This is the fixed wall that a motor brake's friction disc is pressed against.

It rests on the ends of three spacers, 10 mm across, at radius 57.5 mm and 120 degrees apart; take those ends as datum. An M6 screw passes through into each. The disc's lining rubs on the datum side between 85 and 103 mm diameter and pushes with 1,530 N. When the brake holds, it also drags with up to 29 Nm.

The disc's splined boss, 74 mm across, reaches 4 mm past the datum and turns with the shaft. Live windings begin 13 mm past it; the screw heads, 4 mm high, need room too. Cables pass outside 131 mm diameter.

The lining wears, and the gap it works with is only 0.2 mm. Up to 130 °C, dry. One per brake, 3,000 brakes a year.

A gap of 0.2 mm leaves no room for a wavy plate, so this ring of C45 is laser cut and then ground flat. C45 is also hard enough to rub on a lining that slides only in an emergency.

Between two screws the plate spans 100 mm. Taken as a straight beam with a third of the force, the moment is 510 × 100 / 8 = 6,400 N·mm. A section 25 mm wide and 6 mm thick has 150 mm³, so the stress is 43 MPa. The plate and the screw heads together take 10 mm of the 13 before the windings.

The bore is 80 mm, 3 mm clear of the turning boss all round and still inside the lining. The outside is 130 mm, which leaves 4.2 mm of steel beyond the 6.6 mm screw holes and stays clear of the cables.

CAD program (FreeCAD, mm):

```python
"""Brake plate."""

from math import cos, radians, sin

import FreeCAD as App
import Part
from FreeCAD import Vector

CLEARANCE = {4: 4.5, 5: 5.5, 6: 6.6, 8: 9, 10: 11}  # ISO 273, medium
BRAKE_SCREW = 6
BRAKE_SCREW_R = 57.5
PLATE_T = 6
PLATE_D, PLATE_BORE = 130, 80


def polar(r, angle):
    return r * cos(radians(angle)), r * sin(radians(angle))


BRAKE_SCREWS = [polar(BRAKE_SCREW_R, 120 * k) for k in range(3)]

plate = Part.makeCylinder(PLATE_D / 2, PLATE_T)
plate = plate.cut(Part.makeCylinder(PLATE_BORE / 2, PLATE_T))
for x, y in BRAKE_SCREWS:
    plate = plate.cut(Part.makeCylinder(CLEARANCE[BRAKE_SCREW] / 2, PLATE_T, Vector(x, y, 0)))

result = plate
Part.show(result)
```
